The drying oven's cabinet stands on two rails, one along each side, laid on its 1.52 mm floor sheet. Each leads the hot chamber's weight to two castors and backs the side wall. One design must serve both sides; we need 600 a year.

Right side, x from the cabinet's mid-plane, y from its front face, in mm:

- Castors, below: four M6 carriage bolts on 58 square, centred at x 315, y 46 and 588.8.
- Insulating bar under the chamber's feet, 44.5 wide, centred at x 278; 4.2 tapping screws from below at y 197.4 and 437.4.
- Foot bolts, 10 shoulder, from below: x 270, y 160 and 400. They shift 1.9 as the chamber heats.
- Corner post, standing on the rail: x 354 to 373, y 2 to 60; its lowest 25 is cut away beyond x 364.

The floor's upturned edges leave y 3 to 633 and x up to 372. Lagging limits the height to 37. Oven and full shelves weigh 209 + 154 kg.

Each rail carries half of 363 kg, 1.78 kN, from the chamber's feet to castors set 45 mm further out. I fold it from laser-cut 3.04 mm S235 as a channel, open upwards. The 124 mm web spans feet and castors and reaches the floor's edge, where the outer flange backs the side wall.

The 25 mm flanges do the bending work. With all the load on the feet, the rear one sees 0.77 kN × 189 mm = 145 N·m; over 1,030 mm³ at its hole that is 141 MPa. A flat strip of this sheet would see about 870 MPa there.

The feet aren't symmetrical about mid-length, so I mirror their holes: four, of which each side uses two. Turned end for end, the rail fits the other side. At 16 mm they leave 3 mm round the bolts for 1.9 mm of growth. Square holes of 6.5 mm stop the carriage bolts turning, so a castor can be changed from below.

The part in CadQuery (millimetres):

```python
"""Base rail. Takes two castors below and the insulating bar, or runner, above; holes for both hands.

The origin is the middle of the rail's underside: x 310, y 317.4 from the cabinet's datum on the right side.
"""

import cadquery as cq

T = 1.52  # housing, door, racks
T_COVER = 1.21
T_CHANNEL, CHANNEL_R = 3.04, 4  # rails and stiffeners
COVER_HOLE = 5.5
HALF_W = 375
DEPTH = 636
SHELL_D = DEPTH - T_COVER
RAIL_X, RAIL_H, RAIL_L = 310, 25, 625
RAIL_W = 2 * (HALF_W - 2 * T - RAIL_X)  # its outer flange carries the side wall
CASTOR_X = 315
CASTOR_INSET = 46
CASTOR_PITCH = 58
BOLT_SQUARE = 6.5
HOOP_Y = (160, 400)
FOOT_X = 270
FOOT_HOLE = 16
RUNNER_X = 278
RUNNER_PITCH = 240


def channel(width, height, length, t, r):
    """A folded U, its back on the XY plane and its length along Y."""
    inside = (
        cq.Workplane("XY", origin=(0, 0, t))
        .box(width - 2 * t, length, height, centered=(True, True, False))
        .edges("|Y and <Z")
        .fillet(r)
    )
    return (
        cq.Workplane("XY")
        .box(width, length, height, centered=(True, True, False))
        .edges("|Y and <Z")
        .fillet(r + t)
        .cut(inside)
    )


def square_holes(body, places):
    """Cuts the holes that keep carriage bolts from turning, so that a castor is changed from below."""
    return body.pushPoints(places).rect(BOLT_SQUARE, BOLT_SQUARE).cutBlind(T_CHANNEL)


def drill(body, places, d):
    """Cuts round holes through the back of the channel."""
    return body.pushPoints(places).circle(d / 2).cutBlind(T_CHANNEL)


def grid(pitch, middle=(0, 0)):
    return [(middle[0] + i * pitch[0] / 2, middle[1] + j * pitch[1] / 2) for i in (-1, 1) for j in (-1, 1)]


CASTORS = [(x, y) for y in (CASTOR_INSET, SHELL_D - CASTOR_INSET) for x in (-CASTOR_X, CASTOR_X)]
CASTOR_SCREWS = [p for c in CASTORS for p in grid((CASTOR_PITCH, CASTOR_PITCH), c)]
RUNNER_SCREWS = grid((2 * RUNNER_X, RUNNER_PITCH), (0, SHELL_D / 2))

rail = channel(RAIL_W, RAIL_H, RAIL_L, T_CHANNEL, CHANNEL_R)
rail = square_holes(rail, [(x - RAIL_X, y - SHELL_D / 2) for x, y in CASTOR_SCREWS if x > 0])
rail = drill(rail, [(FOOT_X - RAIL_X, s * (y - SHELL_D / 2)) for y in HOOP_Y for s in (-1, 1)], FOOT_HOLE)
rail = drill(rail, [(x - RAIL_X, y - SHELL_D / 2) for x, y in RUNNER_SCREWS if x > 0], COVER_HOLE)

result = rail
```
